- One face of an aileron on a survey aircraft. Each aileron has an upper and a lower face, and there are two ailerons.
- Datum: the hinge line at the inner end. The aileron is 716 mm long.
- Frame underneath: a spar reaching 32 mm behind the hinge line, three ribs (at both ends and in the middle), and a trailing edge strip that begins 11 mm ahead of the edge.
- The skin starts on the spar's shoulder, 7.9 mm behind the hinge line at the inner end and 6.3 at the outer. It ends at the trailing edge, 91 and 72 mm behind.
- Each face closes in on the middle plane by 0.135 mm per mm aft.
- A control horn with a 20 mm foot on one face, and a 20 mm washer on the other, sit directly on the spar, 20 mm behind the hinge line and 202 mm out.
- Air load: about 0.8 kPa in a 3.8 g pull-up. Outdoors, in sun.
- 600 a year.

The aileron tapers in chord and thickness together, so each face is a true plane. A flat sheet lies on it without forming, and I laser-cut it from ASA, which stands up to sunlight.

The widest free strip lies between spar and edge strip at the inner end: 91 - 11 - 32 = 48 mm. Under 0.8 kPa a 0.8 mm sheet bows there by about 0.6 mm, counted as simply supported. A 0.5 mm sheet would bow four times as far, since stiffness goes with the cube of thickness. Thicker sheet would only add mass behind the hinge.

The outline is a plain trapezium, about 84 mm wide at the inner end and 66 at the outer. One hole of 20.4 mm lets the horn's foot, or the washer on the other face, sit on the wood, so the bolt does not squeeze plastic. Because the piece is flat and both faces need the same hole, one pattern turned over serves upper and lower, port and starboard.

CAD program (CadQuery, mm):

```python
"""Aileron skin, laid flat about the middle of its thickness.

The origin is the corner at the trailing edge and the inner end, not the hinge line: X runs aft along the face, so the sheet lies at negative X, and Y runs toward the outer end.
"""

import math
import cadquery as cq

WING_WALL = 1.15
FLAP_WALL = 0.8
SEAM = 0.08  # half the bond line between two skins
PLAY = 0.1  # round a tab, pin or tube that is bonded in plywood
ROOT_Y = 101
SPAN, ROOT_CHORD, TIP_CHORD, SWEEP, TIP_WIDTH = 2600, 395, 270, 66, 38
THICKNESS = 0.13
CAMBER = 0.02
PANEL_SPAN = SPAN / 2 - ROOT_Y - TIP_WIDTH
HINGE_AT = 0.75
AILERON_FROM = 305
AILERON_TO = 1021
FLAP_NOSE = (0.5, 1)
FLAP_BEVEL = 0.6
HORN_X = 20
HORN_FOOT = (20, 3)
HORN_SEAT = HORN_FOOT[0] + 4 * PLAY
AFT = cq.Vector(1, 0, 0)
UP = cq.Vector(0, 0, 1)


def pierce(plane, start, way):
    """Where a line meets a plane."""
    return start + way * ((plane.origin - start).dot(plane.zDir) / way.dot(plane.zDir))


def local(plane, point):
    point = plane.toLocalCoords(point)
    return point.x, point.y


def fullness(root_u):
    """Half the thickness of a NACA section, in thicknesses, at the square root of the chord fraction."""
    u = root_u ** 2
    return 5 * (0.2969 * root_u - 0.126 * u - 0.3516 * u ** 2 + 0.2843 * u ** 3 - 0.1036 * u ** 4)


def mould_point(panel, t, y, side):
    """A point inside the upper (1) or lower (-1) skin; t runs from 0 at the nose to 1 at the rear edge."""
    root, tip, span = panel
    ends = []
    for (nose, chord, thick, camber, upto), end in ((root, 0), (tip, span)):
        u = upto * t * t
        ends.append(cq.Vector(nose + u * chord, end, 4 * camber * u * (1 - u) + side * (SEAM + thick * fullness(t * math.sqrt(upto)))))
    return ends[0] + (ends[1] - ends[0]) * (y / span)


def wing_foil(nose, chord):
    """Nose, chord, thickness, camber and the chord fraction it runs to."""
    return nose + WING_WALL, chord - 2 * WING_WALL, THICKNESS * chord, CAMBER * chord, 1


def mean_point(u, y):
    """A point of the wing's camber line."""
    return (mould_point(WING, math.sqrt(u), y, 1) + mould_point(WING, math.sqrt(u), y, -1)) * 0.5


WING = (wing_foil(0, ROOT_CHORD), wing_foil(SWEEP, TIP_CHORD), PANEL_SPAN)
AILERON_LENGTH = AILERON_TO - AILERON_FROM
AILERON_ROOT, AILERON_TIP = (round((mean_point(1, y) - mean_point(HINGE_AT, y)).Length + WING_WALL) for y in (AILERON_FROM, AILERON_TO))
AILERON_WEDGE = 0.135  # slope of its faces
AILERON_HORN = 202


def flap_chord(y):
    return AILERON_ROOT + (AILERON_TIP - AILERON_ROOT) * y / AILERON_LENGTH


def flap_half(x, y):
    """Half the thickness of a control surface inside its skins."""
    return (flap_chord(y) - x) * AILERON_WEDGE


def flap_shoulder(y):
    """Where the bevelled nose ends and the skin begins."""
    return FLAP_NOSE[0] + FLAP_BEVEL * flap_half(0, y)


def flap_skin_plane():
    """The middle plane of the upper skin."""
    normal = cq.Vector(AILERON_WEDGE, (AILERON_ROOT - AILERON_TIP) * AILERON_WEDGE / AILERON_LENGTH, 1).normalized()
    origin = cq.Vector(AILERON_ROOT, 0, 0) + normal * (SEAM + FLAP_WALL / 2)
    return cq.Plane(origin, AFT - normal * AFT.dot(normal), normal)


plane = flap_skin_plane()
corners = [(flap_shoulder(0), 0), (AILERON_ROOT, 0), (AILERON_TIP, AILERON_LENGTH), (flap_shoulder(AILERON_LENGTH), AILERON_LENGTH)]

result = (
    cq.Workplane("XY")
    .polyline([local(plane, cq.Vector(x, y, flap_half(x, y))) for x, y in corners])
    .close()
    .moveTo(*local(plane, pierce(plane, cq.Vector(HORN_X, AILERON_HORN, 0), UP)))
    .circle(HORN_SEAT / 2)
    .extrude(FLAP_WALL / 2, both=True)
)
```
